One piece, two jobs: it closes the clamp around a robot's rear gearbox, and it holds up the back of the top deck. Four a year.

Heights are from the gearbox axis. The drum is 37 mm across. The clamp's lower half ends 0.4 mm below the axis, and a gap must remain between the halves. The top deck's underside is at 90 mm. Two M4 rods run from deck to deck, 25 mm either side of the axis, and pull 150 N each.

A distance sensor hangs inside the robot and looks straight out through this piece. Its lens block is 8.4 mm wide, from 59 to 89 mm high, and stands about 16 mm inboard of the rods. The emitter, 6 mm across, is centred at 83.9 mm; the receiver lies below it.

A hand may lean on the deck with 100 N. The robot is used indoors.

I run the cap of the clamp straight up to the deck, so the same two rods squeeze the gearbox and hold the deck. It is one acrylic plate, 64 mm wide and 10 thick, milled in outline and drilled on edge.

The foot starts 0.4 mm above the axis, which leaves 0.8 mm between the halves. The rods' load therefore passes through the drum and grips it.

The sensor needs a clear view, so I cut a window 22 mm wide and 41 high with 5 mm corners. Its roof is at 88 mm, about 1 mm above the emitter's edge. Only 2 mm remains above it, but the load goes down the two 21 mm columns beside the window, where the rods run. Below the window 28.5 mm of solid material stands over the drum.

The rod holes are 4.5 mm with a small lead-in at both ends, since this piece slides down over standing rods.

The model, in FreeCAD:

```python
"""Rear upright."""

import math

import FreeCAD as App
import Part
from FreeCAD import Vector

DECK_T = 4
GROUND = 4
DECK_GAP = 110
LOWER_TOP = GROUND + DECK_T
UPPER_UNDER = LOWER_TOP + DECK_GAP
M4_HOLE = 4.5
LEAD_IN = 0.4
BLOCK_W, BLOCK_T, SCREW_PITCH = 64, 10, 50
CLAMP_GAP = 0.8
SIGHT_W, SIGHT_H, SIGHT_R, SIGHT_Z = 22, 41, 5, 95.5  # its roof is 1 mm above the rear ranger's emitter
WHEEL_D = 40
SHAFT_DROP = 8
MOTOR_Z = WHEEL_D / 2 + SHAFT_DROP
DRUM_D = 37


def block_blank(y0, y1):
    """Half of a motor clamp without its seat, from y0 to y1 above the motor's axis."""
    return Part.makeBox(BLOCK_W, y1 - y0, BLOCK_T, Vector(-BLOCK_W / 2, y0, -BLOCK_T))


def motor_seat(y0, seat):
    r = seat / 2
    corner = math.asin(y0 / r)
    a = corner + LEAD_IN / r
    x, y = r * math.cos(a), r * math.sin(a)
    mouth = r * math.cos(corner) + LEAD_IN
    z = -BLOCK_T
    arc = Part.Arc(Vector(x, y, z), Vector(0, r, z), Vector(-x, y, z)).toShape()
    sides = Part.makePolygon([
        Vector(-x, y, z),
        Vector(-mouth, y0, z),
        Vector(-mouth, y0 - 1, z),
        Vector(mouth, y0 - 1, z),
        Vector(mouth, y0, z),
        Vector(x, y, z),
    ])
    return Part.Face(Part.Wire([arc] + sides.Edges)).extrude(Vector(0, 0, BLOCK_T))


def sight_window():
    corner = Vector(-SIGHT_W / 2, SIGHT_Z - MOTOR_Z - SIGHT_H / 2, -BLOCK_T)
    window = Part.makeBox(SIGHT_W, SIGHT_H, BLOCK_T, corner)
    upright_edges = [e for e in window.Edges if e.BoundBox.ZLength > BLOCK_T / 2]
    return window.makeFillet(SIGHT_R, upright_edges)


REAR_UPRIGHT = (CLAMP_GAP / 2, UPPER_UNDER - MOTOR_Z, DRUM_D, sight_window)


def block(y0, y1, seat, opening):
    piece = block_blank(y0, y1).cut(motor_seat(y0, seat)).cut(opening())
    sink_r = M4_HOLE / 2 + LEAD_IN
    for s in (-1, 1):
        x = s * SCREW_PITCH / 2
        piece = piece.cut(Part.makeCylinder(M4_HOLE / 2, y1 - y0, Vector(x, y0, -BLOCK_T / 2), Vector(0, 1, 0)))
        for y, turn in ((y0, 1), (y1, -1)):
            # 90 degree countersink
            piece = piece.cut(Part.makeCone(sink_r, 0, sink_r, Vector(x, y, -BLOCK_T / 2), Vector(0, turn, 0)))
    return piece


result = block(*REAR_UPRIGHT)
Part.show(result)
```
